- Job: carry 2.5 W away from a network interface chip inside a switch.
- The chip is 17 × 17 mm and stands 1.7 mm above its board. The board has no free holes near it.
- From the chip's centre: the board's edge is at y −16 mm, another board's edge at y +17 mm, and lead plugs stand as near as 29 mm along x. Fingers need room round those plugs.
- Ceiling: 34 mm above the chip.
- Air drifts along x at up to 55 °C; take 15 W/m²K. The chip's top should stay below 95 °C.
- It must stay on through a 50 g knock in transport.
- Three to a switch, 60,000 a year.

With no holes in the board, the sink has to hang on the chip itself, so it should be light. Thermal adhesive then holds it: the sink weighs about 11 g, a 50 g knock pulls with 5.4 N, and over 17 × 17 mm that is only 0.02 MPa.

The shape is a sawn length of extruded 6063 aluminium, black anodised, with no drilling. Six fins, 1.2 mm thick and 12 mm high, stand on a 2 mm base and run along the air. The outer fins are flush with the base's edges, since no ledge is needed for fasteners.

At 25.2 mm wide it stays inside both board edges. At 30 mm long it leaves 14 mm to the centre of the nearest plug. The surface is about 0.0049 m², so the rise is 2.5 / (15 × 0.0049) = 34 K, and the chip's top reaches about 89 °C.

The model, in CadQuery:

```python
"""PHY sink."""

import cadquery as cq

PHY_SINK_L, PHY_SINK = 30, dict(width=25.2, base=2, fins=6, pitch=4.8, fin=1.2, height=12)


def row(count, pitch, centre=0):
    return [centre + pitch * (i - (count - 1) / 2) for i in range(count)]


def finned_sink(length, width, base, fins, pitch, fin, height):
    end = cq.Workplane("YZ", origin=(-length / 2, 0, 0))
    plate = end.center(0, base / 2).rect(width, base).extrude(length)
    blades = (
        cq.Workplane("YZ", origin=(-length / 2, 0, 0))
        .pushPoints([(y, base + height / 2) for y in row(fins, pitch)])
        .rect(fin, height)
        .extrude(length)
    )
    return plate.union(blades).edges("|X").fillet(0.5)


sink = finned_sink(PHY_SINK_L, **PHY_SINK)

result = sink
```
